The alternator end of our generator set rests on two rubber buffers, which stand on a cross-bearer of the frame. Each buffer is 75 mm in diameter and has an M12 stud pointing down, held by a flange nut 26 mm across. Once the frame is on its tank, the lid lies only 65 mm below the bearer's top, and nobody can get a spanner on that nut. We want a part between buffer and bearer that lets the buffer be fitted from above.

From the buffer's axis, the bearer offers a 30 mm hole on centre and an M8 thread 58 mm to either side, across the set. Its flat top is 100 mm wide in the other direction.

The two buffers carry about 400 kg between them (estimate). Doubled for the jerk of lifting, that is 3,900 N down on each. Expect vibration and damp. Make 2,400 a year.

The nut can't be reached in place, so it is tightened on the bench. The buffer is nutted to a loose plate, the nut drops into the bearer's 30 mm hole, and two M8 bolts hold the plate from above. A worn buffer comes out the same way.

The plate is 5 mm S235, laser-cut flat and painted. It is 146 mm long and 80 mm wide, so the whole 75 mm buffer rests on it. The M8 holes are 116 mm apart. That puts the bolts' 18 mm flanges 11.5 mm clear of the rubber, with 6 mm of plate beyond them.

The weight goes straight through into the bearer round the 30 mm hole: 3,900 / (π/4 × (75² − 30²)) = 1.1 MPa, so the plate hardly bends.

Holes are 13.5 mm for the M12 stud and 9 mm for the bolts. Corners have an 8 mm radius. The plate is symmetrical and fits either side.

The model, in OpenSCAD:

```openscad
// Mount seat.

$fn = 96;

NEAR = -1;
FAR = 1;
SIDES = [NEAR, FAR];
CLEAR_8 = 9;
CLEAR_12 = 13.5;
PLATE = 5;  // thickness
MOUNT_SEAT = [80, 146];
SEAT_SPAN = 116;
CORNER_R = 8;
eps = 0.01;

module hole(d) {
    translate([0, 0, -PLATE - eps])
        cylinder(d = d, h = PLATE + 2 * eps);
}

difference() {
    translate([0, 0, -PLATE])
        linear_extrude(PLATE)
            offset(r = CORNER_R)
                offset(delta = -CORNER_R)
                    square(MOUNT_SEAT, center = true);

    hole(CLEAR_12);

    for (s = SIDES)
        translate([0, s * SEAT_SPAN / 2, 0])
            hole(CLEAR_8);
}
```
